Behind each plug of a duplex fibre cord the leg must not kink: its bend may not go under 30 mm radius when pulled sideways. This part guards it.

Datum: the front of the plug's round stub. The stub is 4.3 mm in diameter and 3.0 mm long, with a groove of 3.7 mm diameter from 0.8 to 1.8 mm, and tapers at its end. A crimped sleeve under heat-shrink follows, up to 3.8 mm in diameter as far as 11 mm. Beyond it the leg with its heat-shrink is 2.5 mm. A second plug lies alongside at 6.25 mm pitch.

The part waits up the leg during crimping, is pushed on from behind, and must then stay on without glue. Temperature -20 to 70 °C. 800,000 a year.

It has to stretch over the sleeve and bend with the leg, so it is a thermoplastic elastomer, injection moulded.

An inner bead, 0.3 mm high and ramped both ways, snaps into the stub's groove. The bore narrows from 3.9 to 3.7 mm over the sleeve, gripping its rear end, then to 2.7 mm at the tail, which clears the leg by 0.1 mm a side.

The outside is 5.5 mm, which leaves 0.75 mm to the next boot. From 12 mm back it tapers to 4.4 mm at the tail, 30 mm from the front. Four rows of slots, 0.4 mm wide, soften the tail end. Each row leaves two bridges of 0.9 mm and is turned a quarter from the last, so it bends every way; the 30 mm radius needs a test.

All the slots open with two mould jaws. The bore widens toward the front, so the pin draws out that way and only the bead must be stripped off it.

CAD program (FreeCAD, mm):

```python
"""Boot. The datum, the front of the plug's stub, lies at x = 20, and the tail points along +x."""

import FreeCAD as App
import Part
from FreeCAD import Vector

CLIP_END = 20.0
STUB_D = 4.3
STUB_END = 23.0
GROOVE_D = 3.7
GROOVE_X = 20.8
GROOVE_END = 21.8
BOOT_D, BOOT_STRAIGHT, BOOT_END, BOOT_TAIL_D, BOOT_R = 5.5, 32, 50, 4.4, 0.2
BOOT_BORE, BEAD_RAMP = [(26, 3.9), (31.2, 3.7), (34.4, 3.0), (BOOT_END, 2.7)], 0.3  # stretched over the shrunk sleeve
SLOT_W, SLOT_BRIDGE, SLOTS = 0.4, 0.9, (4.5, 6.0, 9.0, 10.5)  # from the tail; each row is turned a quarter from the last


def turned(*outline):
    """Revolves an outline of (x, diameter) about the fibre's axis."""
    points = [Vector(x, d / 2, 0) for x, d in outline]
    face = Part.Face(Part.makePolygon(points + points[:1]))
    return face.revolve(Vector(0, 0, 0), Vector(1, 0, 0), 360)


def boot_bore():
    bead = [(GROOVE_X, STUB_D), (GROOVE_X + BEAD_RAMP, GROOVE_D), (GROOVE_END - BEAD_RAMP, GROOVE_D), (GROOVE_END, STUB_D)]
    return turned((CLIP_END, 0), (CLIP_END, STUB_D), *bead, (STUB_END, STUB_D), *BOOT_BORE, (BOOT_END, 0))


boot = turned((CLIP_END, 0), (CLIP_END, BOOT_D), (BOOT_STRAIGHT, BOOT_D), (BOOT_END, BOOT_TAIL_D), (BOOT_END, 0))
end_edges = [edge for face in boot.Faces if isinstance(face.Surface, Part.Plane) for edge in face.Edges]
boot = boot.makeFillet(BOOT_R, end_edges).cut(boot_bore())

for row, place in enumerate(SLOTS):
    x = BOOT_END - place - SLOT_W / 2
    slots = Part.makeCompound([
        Part.makeBox(SLOT_W, BOOT_D, BOOT_D, Vector(x, -BOOT_D / 2, z))
        for z in (SLOT_BRIDGE / 2, -SLOT_BRIDGE / 2 - BOOT_D)
    ])
    slots.rotate(Vector(0, 0, 0), Vector(1, 0, 0), 90 * row)
    boot = boot.cut(slots)

result = boot
Part.show(result)
```
